An arm holds one motor of a quadcopter out from the body. This is the hand for rear left and front right; 4,000 a year.

Datum: motor axis, u outward, v to the left seen from above.
- Motor on top: four M4 on a 30 mm circle, at 45° to u; bell 49 mm across. An 8 mm washer at its shaft's foot must come out from below.
- Two plates clamp the root from u = -200 inward. M3 bolts at (-204.9, 8.0), (-223.4, -13.2) and (-235.3, 2.8).
- An M3 board screw at (-246.7, -21.9) stays in place when the arm is drawn outward.
- The body's centre is at (-268, -25.3), its cross axis turned 36° clockwise from u. Keep to one quarter.
- A payload screw's tip may rise 5 mm at (-218.4, 0.5).
- A 12 mm wide lead duct is taped on top, u = -149 to -49.
- Thrust 47 N upward. Low mass; survives knocks.

Thrust puts 47 × 200 = 9,400 N mm on the arm where the plates take hold. I rout it from 8 mm 7075 plate, tapering from 29 mm wide there to 18.5 mm near the motor, as the moment falls.

Pockets 7 mm deep from below leave a 1 mm skin, so the top stays flat for the duct. Edge flanges carry the bending and 1.5 mm zigzag ribs the twist. At the plates, flanges and skin keep a little under half the metal of a solid section, with just over half of its stiffness: 660 mm⁴ and 66 MPa. Corners of 2.6 mm radius suit a strong cutter.

A 3.6 mm slot, open at the inner end, forks round the board screw, so the arm draws out along its own length. One root pocket gives room to the payload screw's tip. A 9 mm hole under the motor passes the washer. The outer tip reaches about 12 mm past the bell and meets an obstacle before it does.

The part in FreeCAD (millimetres):

```python
"""Arm. Rear left and front right. The root is forked round its stack screw, so that the arm draws out while the boards stay."""

import math
import FreeCAD as App
import Part
from FreeCAD import Vector

MOTOR_X, MOTOR_Y, ARM_ANGLE = 202, 178, 36
ARM_T = 8
M3_HOLE = 3.2
M4_HOLE = 4.3
STACK_PITCH = 30.5  # standard 30.5 mm board pattern, M3
ARM_POST = (31.5, 64)
STACK_BOLT = (STACK_PITCH / 2, STACK_PITCH / 2)
ARM_BOLTS = [(29, 36), (10, 42)]
ARM_NECK, ARM_FLARE = (-24, 9.25), (-200, 16)
ARM_PAD = [(-19, -10.5), (-14, -15), (-8, -16), (-5, -13), (2, -13), (5, -16.5), (16, -16), (20, -5), (37, -1), (32.5, 8.5), (6, 17), (1.5, 13), (-5, 13), (-8, 17), (-19, 11)]
ARM_ROOT = [(0.1, 48.5), (0.1, 25), (7, 18), (10, 0.1), (27, 0.1), (27, 22)]  # in the frame's x and y; the roots butt on both centre lines
ARM_R = 1.8
SHAFT_HOLE, ROOT_SLOT_W, ROOT_SLOT_L = 9, 3.6, 14
ARM_SKIN, RIB_T, RIB_BAYS, POCKET_R = 1, 1.5, 10, 2.6  # the underside is pocketed
RIB_FIELD = ((-25, -7.5, 7.5), (-200, -11, 8.5))  # at each end: u, and v from and to
TIP_POCKET = [(16, -3), (33.5, 1), (31, 6.5), (16, 11)]
ROOT_POCKETS = [[(2.6, 38), (2.6, 26), (8.5, 20), (24.5, 20), (24.5, 33)], [(12.5, 2.6), (24.5, 2.6), (24.5, 15), (12.5, 7)], [(13, 46), (34, 39.5), (41, 47), (30, 59), (21, 58), (13, 53)]]  # in the frame's x and y
FOOT_PCD = 30


def on_arm(x, y):
    """A point of the frame's rear left quarter, in the arm's own u and v."""
    turned = App.Rotation(Vector(0, 0, 1), -ARM_ANGLE).multVec(Vector(x - MOTOR_X, y - MOTOR_Y, 0))
    return (turned.x, turned.y)


def rounded(points, radius):
    """A polygon with all its corners rounded."""
    corners = [Vector(*p) for p in points]
    arcs = []
    for before, corner, after in zip(corners[-1:] + corners[:-1], corners, corners[1:] + corners[:1]):
        back, ahead = (before - corner).normalize(), (after - corner).normalize()
        half = back.getAngle(ahead) / 2
        length = radius / math.tan(half)
        middle = corner + (back + ahead).normalize() * (radius / math.sin(half) - radius)
        arcs.append((corner + back * length, middle, corner + ahead * length))
    edges = []
    for arc, following in zip(arcs, arcs[1:] + arcs[:1]):
        edges.append(Part.Arc(*arc).toShape())
        edges.append(Part.LineSegment(arc[2], following[0]).toShape())
    return Part.Face(Part.Wire(edges))


def inset(triangle, distance):
    """A triangle with its sides moved inwards, shrunk about the centre of its incircle."""
    a, b, c = [Vector(*p) for p in triangle]
    la, lb, lc = (b - c).Length, (c - a).Length, (a - b).Length
    perimeter = la + lb + lc
    centre = (a * la + b * lb + c * lc) * (1 / perimeter)
    inradius = (b - a).cross(c - a).Length / perimeter
    return [centre + (p - centre) * (1 - distance / inradius) for p in (a, b, c)]


FEET = [(FOOT_PCD / 2 * math.cos(math.radians(a)), FOOT_PCD / 2 * math.sin(math.radians(a))) for a in range(45, 360, 90)]


def arm_pockets():
    """Triangles between ribs that zigzag from flange to flange and take the twist; then the pockets of the tip and the root."""
    def node(bay, edge):
        (u0, *v0), (u1, *v1), share = *RIB_FIELD, bay / RIB_BAYS
        return (u0 + share * (u1 - u0), v0[edge % 2] + share * (v1[edge % 2] - v0[edge % 2]))

    zigzag = [node(0, 1), *[node(bay, bay) for bay in range(RIB_BAYS + 1)], node(RIB_BAYS, RIB_BAYS + 1)]
    bays = [inset(zigzag[k:k + 3], RIB_T / 2) for k in range(RIB_BAYS + 1)]
    return bays + [TIP_POCKET] + [[on_arm(*p) for p in pocket] for pocket in ROOT_POCKETS]


def hole(point, diameter):
    """The cutter of a hole through the arm."""
    return Part.makeCylinder(diameter / 2, ARM_T, Vector(*point))


outline = [(ARM_FLARE[0], -ARM_FLARE[1]), (ARM_NECK[0], -ARM_NECK[1]), *ARM_PAD, ARM_NECK, *[on_arm(*p) for p in ARM_ROOT]]
pockets = [rounded(corners, POCKET_R) for corners in arm_pockets()]

part = rounded(outline, ARM_R).extrude(Vector(0, 0, ARM_T))
cutters = [hole((0, 0), SHAFT_HOLE)]
cutters += [hole(p, M4_HOLE) for p in FEET]
cutters += [hole(on_arm(*p), M3_HOLE) for p in (ARM_POST, *ARM_BOLTS)]

# the slot runs out through the end of the root
u, v = on_arm(*STACK_BOLT)
low, high = v - ROOT_SLOT_W / 2, v + ROOT_SLOT_W / 2
slot = Part.Wire([
    Part.LineSegment(Vector(u - ROOT_SLOT_L, low, 0), Vector(u, low, 0)).toShape(),
    Part.Arc(Vector(u, low, 0), Vector(u + ROOT_SLOT_W / 2, v, 0), Vector(u, high, 0)).toShape(),
    Part.LineSegment(Vector(u, high, 0), Vector(u - ROOT_SLOT_L, high, 0)).toShape(),
    Part.LineSegment(Vector(u - ROOT_SLOT_L, high, 0), Vector(u - ROOT_SLOT_L, low, 0)).toShape(),
])
cutters.append(Part.Face(slot).extrude(Vector(0, 0, ARM_T)))
cutters += [pocket.extrude(Vector(0, 0, ARM_T - ARM_SKIN)) for pocket in pockets]

result = part.cut(cutters)
Part.show(result)
```
